Four upright posts carry a robot arm inside a cabinet. They must not sway sideways, so each needs a strut down to the rail on which it stands. That makes 400 struts a year.

Post and rail are square steel tubes, 40 mm wide, flush with each other and at right angles. From the corner between them, 380 mm of the post and 260 mm of the rail are free.

At its peak the arm puts 750 Nm on the four posts together, in either direction. Assume that only two struts take it. Everything is mild steel, and the frame is coated as a whole. It stands in a dry cabinet.

At 45° the strut uses almost all of the free rail: it lands 250 mm from the corner on both tubes. The higher it meets the post, the smaller its force.

Two struts share 750 / 0.25 = 3 kN of side force. Along each strut that is 1.5 × √2 = 2.1 kN. A 40 × 40 × 3 tube has about 430 mm², so the stress is 5 MPa, in push or pull. A smaller tube would hold too, but this one is flush with its neighbours and can be welded on all four sides.

It is sawn from S235 tube with a 45° mitre at each end. The long side measures 250 × √2 = 354 mm and the short one 274 mm. It has no holes or end plates.

The part in OpenSCAD (millimetres):

```openscad
// Brace. It lies along x, with the origin at its middle and its long side at +y.

$fn = 96;

TUBE = 40;
TUBE_WALL = 3;
TUBE_R = 4;
BRACE_RISE = 250;

BRACE_L = BRACE_RISE * sqrt(2) - TUBE;

module rounded_square(size, r) {
    offset(r = r)
        square(size - 2 * r, center = true);
}

module tube_section() {
    difference() {
        rounded_square(TUBE, TUBE_R);
        rounded_square(TUBE - 2 * TUBE_WALL, TUBE_R - TUBE_WALL);
    }
}

// A member of the frame, along x
module make_tube(length) {
    rotate([90, 0, 90])
        linear_extrude(height = length, center = true)
            tube_section();
}

// The room between the two 45 degree mitres
module mitred_ends() {
    linear_extrude(height = 2 * TUBE, center = true)
        polygon([
            [-BRACE_L / 2 + TUBE, -TUBE],
            [BRACE_L / 2 - TUBE, -TUBE],
            [BRACE_L / 2 + TUBE, TUBE],
            [-BRACE_L / 2 - TUBE, TUBE]
        ]);
}

module brace() {
    intersection() {
        make_tube(BRACE_L + 2 * TUBE);
        mitred_ends();
    }
}

brace();
```
